Design the mount that holds a 60 mm servo motor to a cast wall and lets the fitter tension its belt. One per robot, 400 a year.

Origin on the motor's shaft, y toward the driven pulley, whose axis is at (−10, 133). The wall has a window from −32 to 32 in x and −33 to 36 in y, through which the motor comes from behind, and four M5 threads at (±42, ±18). The motor has a 50 mm pilot, 3 high, and four 5.5 mm holes on a 70 circle at 45 degrees. Its screws can only be driven from the motor's side.

The belt runs in front and pulls with up to 250 N. Allow 1 mm of adjustment each way. The belt's cover has a screw post, 12.6 mm across, at (52, −33).

The motor's screws come from behind, so the mount itself must hold their threads. A flat steel plate, 6.35 mm thick, gives an M5 thread eight turns. Laser cutting makes outline, pilot hole and slots in one go, and only the four M5 holes are tapped afterwards. Zinc plating follows.

The plate is 102 × 62 mm, wide enough to reach the wall's threads beside the window. Its 50.3 hole centres the motor. The four slots are 5.5 wide and run along y, within 5 degrees of the belt's direction, with 2 mm of travel each way. The belt's pull is then taken by the friction of four M5 screws.

A square corner would strike the cover's post. A 12 mm radius would leave 0.8 mm with the plate in mid slot, but less than 0.1 mm with it moved out by 1 mm, the way that tightens the belt. An M5 screw has 0.25 mm of play to each side in its slot, and a plate that sits over toward the post would touch it.

So the corners have a 15 mm radius. That leaves 2.0 mm in mid slot, 1.3 mm with the plate 1 mm out, and 0.6 mm at the end of the slots. The side play takes less than 0.2 mm of that, so the whole length of the slots can be used.

The model, in OpenSCAD:

```openscad
// J4 motor plate.

$fn = 96;

CLEARANCE = 5.5;  // for the M5 screws in the slots

// AC servo motor 60 frame, 200 V, 400 W
M4_PILOT = 50;
M4_PCD = 70;
M4_SCREW = 5;

J4_PLATE = [102, 62];
J4_PLATE_T = 6.35;
J4_PLATE_SLOTS = [for (x = [-42, 42], y = [-18, 18]) [x, y]];
SLOT_PLAY = 4;
J4_PLATE_R = 15;  // the corners clear the cover's post over the whole slot

module window(length, width, r = 1) {
    offset(r = r)
        square([length - 2 * r, width - 2 * r], center = true);
}

module slot(d) {
    hull()
        for (y = [-SLOT_PLAY / 2, SLOT_PLAY / 2])
            translate([0, y])
                circle(d = d);
}

module j4_plate_flat() {
    difference() {
        window(J4_PLATE[0], J4_PLATE[1], J4_PLATE_R);

        circle(d = M4_PILOT + 0.3);

        for (at = J4_PLATE_SLOTS)
            translate(at)
                slot(CLEARANCE);

        // motor screws, tapped right through
        for (k = [0 : 3])
            rotate(45 + 90 * k)
                translate([M4_PCD / 2, 0])
                    circle(d = M4_SCREW);
    }
}

linear_extrude(height = J4_PLATE_T)
    j4_plate_flat();
```
